A small diaphragm pump, 0.6 kg, has to hang from the spray boom of a multirotor. Design what joins the two.

Datum: the boom's middle, seen from above, with x to the right and y to the rear. Two clamps on the boom, at x = -68 and x = 122, have flat undersides 10.5 below its axis, each with M4 bolts at y = ±12. The pump's foot lies level, at most 15 below the axis, with M4 holes at x = 28 and 88, y = 31 and 93.

At the middle of the boom sits a round fitting, 72 long and 24 in diameter. A nozzle stem with a 13 mm hexagon screws into it from below, and both must stay free.

Hard landings triple the pump's weight. It vibrates, and it gets wet. 200 a year.

With the clamps on its top face and the pump's foot under it, one flat plate needs no bends, and 2 mm of thickness puts the foot 12.5 below the boom's axis. It is cut by laser from 7075-T6, then tumbled and anodised.

The plate is a T. A strip of 206 x 42 runs under the boom from clamp to clamp, and a pad 76 wide reaches back to y = 101 under the pump's four bolts. In a hard landing the pump pulls with 18 N, 62 mm behind the boom: 1.1 N m. That is light work for the plate, and the two clamps share the twist.

The round fitting dips 1.5 mm below the plate's top face. A slot of 76 x 18 clears it lengthwise and also lets the stem's hexagon, 15 mm over its corners, through from below. A 48 x 60 window between the pump's bolts saves weight. All outer corners are rounded by 5 mm.

The part in CadQuery (millimetres):

```python
"""Pump plate. x and y count from the boom's middle; z = 0 is the plate's underside, 12.5 below the boom's axis."""

import cadquery as cq

PLATE = 2
M4_CLEAR = 4.5
HALF_BOLT = 12
FITTING_FLAT_L = 16
TEE_BOND = 28
TEE_L = 2 * TEE_BOND + FITTING_FLAT_L
PUMP_Y = 62
PUMP_BOLT_X = (28, 88)
PUMP_BOLT_Y = 31
PUMP_CLAMP_X = (-68, 122)
PUMP_PLATE_W = 42
BOTH = (-1, 1)
PUMP_BOLTS = [(x, s * PUMP_BOLT_Y) for x in PUMP_BOLT_X for s in BOTH]

pump_side = cq.Workplane("XY", origin=(sum(PUMP_BOLT_X) / 2, 0, 0)).box(
    PUMP_BOLT_X[1] - PUMP_BOLT_X[0] + 16, PUMP_Y + PUMP_BOLT_Y + 8, PLATE, centered=(True, False, False)
)
pump_window = (
    cq.Workplane("XY", origin=(sum(PUMP_BOLT_X) / 2, PUMP_Y, 0))
    .rect(48, 60)
    .extrude(PLATE)
    .edges("|Z")
    .fillet(12)
)
tee_window = cq.Workplane("XY").rect(TEE_L + 4, 18).extrude(PLATE).edges("|Z").fillet(6)

plate = (
    cq.Workplane("XY")
    .center(sum(PUMP_CLAMP_X) / 2, 0)
    .rect(PUMP_CLAMP_X[1] - PUMP_CLAMP_X[0] + 16, PUMP_PLATE_W)
    .extrude(PLATE)
    .union(pump_side)
    .edges("|Z")
    .fillet(5)
    .cut(pump_window)
    .cut(tee_window)
)
bolt_holes = (
    cq.Workplane("XY")
    .pushPoints(
        [(x, PUMP_Y + y) for x, y in PUMP_BOLTS] + [(x, s * HALF_BOLT) for x in PUMP_CLAMP_X for s in BOTH]
    )
    .circle(M4_CLEAR / 2)
    .extrude(PLATE)
)

result = plate.cut(bolt_holes)
```
